- Seals a DN50 butterfly valve: round the shut disc, round both stems, and against both pipe flanges.
- Datum: centre of the valve, where pipe and stem axes cross.
- Iron body: a tongue of 63 mm bore reaches 17 mm to each side. Beyond it lies a pocket of 81 mm diameter, with a groove of 83 mm diameter, 2 mm wide, next to the tongue.
- Pipe flanges close on the iron at 21.5 mm to each side.
- Disc: rim is a sphere of 51.4 mm diameter; flat hub faces 18.4 mm across, 24 mm above and below centre. It turns 90°.
- Stems: 13.97 mm, through top and bottom.
- Water at 16 bar from either side, -10 to 100 °C.
- Must be replaceable; 4,000 a year.

EPDM withstands hot water and is soft enough to fold into the body. The section is a channel that wraps the tongue, and its lips hook into the grooves so that the turning disc cannot drag it out.

The bore is 50 mm, so the disc squeezes 0.7 mm of the 6.5 mm wall, or 11 %. Flats at 23 mm above and below centre meet the hub faces with 1 mm of squeeze. They are 24 mm wide along the pipe, so the 18.4 mm hub faces stay on them through the whole turn.

The stem holes are 13.2 mm, with two ribs of 12.2 mm in each that grip the stem as a second seal. The lips stand 1 mm proud of the iron. Closing the flanges squeezes their 5.5 mm thickness by 18 %.

Compression moulding forms it, with slides for the channel and the stem holes.

The model, in CadQuery:

```python
"""Seat."""

import math
import cadquery as cq

tongue_r = 31.5
tongue_y = 17
pocket_r = 40.5
hook_r, hook_w = 41.5, 2  # groove that the seat's lips hook into
bore_r, seat_flat, seat_flat_y = 25, 23, 12
seat_y, seat_face_r, seat_step_y, seat_step_r, seat_mouth_y = 22.5, 36, 20.3, (32.5, 28.5), 17
seat_hole_d, rib_d, rib_z = 13.2, 12.2, (27.4, 29.4)  # ribs that grip the stems


def rounded(*corners):
    """An outline through corners (u, v) or (u, v, radius)."""
    points = [c[:2] for c in corners]
    outline = cq.Sketch().polygon([*points, points[0]])
    for u, v, radius in (c for c in corners if len(c) == 3):
        outline = outline.reset().vertices(cq.selectors.NearestToPointSelector((u, v, 0))).fillet(radius)
    return outline.reset()


def both_sides(half):
    """Corners (u, v, ...) followed by their mirror images in v."""
    return [*half, *((u, -v, *rest) for u, v, *rest in reversed(half))]


def seat_pocket():
    """Half section (radius, y) of the body's tongue and of the groove that the seat's lip hooks into."""
    return [(tongue_r, tongue_y), (hook_r, tongue_y), (hook_r, tongue_y + hook_w), (pocket_r, tongue_y + hook_w)]


def turned(corners):
    """A solid of revolution about z, from corners (radius, z) or (radius, z, fillet)."""
    return cq.Workplane("XZ").placeSketch(rounded(*corners)).revolve(360, (0, 0, 0), (0, 1, 0))


def make_seat():
    section = rounded(*both_sides([*seat_pocket(), (pocket_r, seat_y, 0.8), (seat_face_r, seat_y, 2), (seat_step_r[0], seat_step_y, 2),
                                   (seat_step_r[1], seat_step_y, 2), (bore_r, seat_mouth_y, 3)]))
    seat = cq.Workplane("XY").placeSketch(section).revolve(360, (0, 0, 0), (0, 1, 0))

    # the disc's hubs seal on these
    wide = seat_flat_y + 4
    narrow = wide - 3 / math.tan(math.radians(37))
    flats = (
        cq.Workplane("YZ")
        .polyline([(-narrow, seat_flat), (narrow, seat_flat), (wide, seat_flat + 3), (-wide, seat_flat + 3)])
        .close()
        .extrude(bore_r / 2, both=True)
        .mirror("XY", union=True)
    )

    ribs = [corner for z in rib_z for corner in ((seat_hole_d / 2, z - 0.8), (rib_d / 2, z, 0.5), (seat_hole_d / 2, z + 0.8))]
    stem_hole = turned(both_sides([*ribs, (seat_hole_d / 2, pocket_r), (0, pocket_r)]))
    return seat.union(flats).cut(stem_hole)


result = make_seat()
```
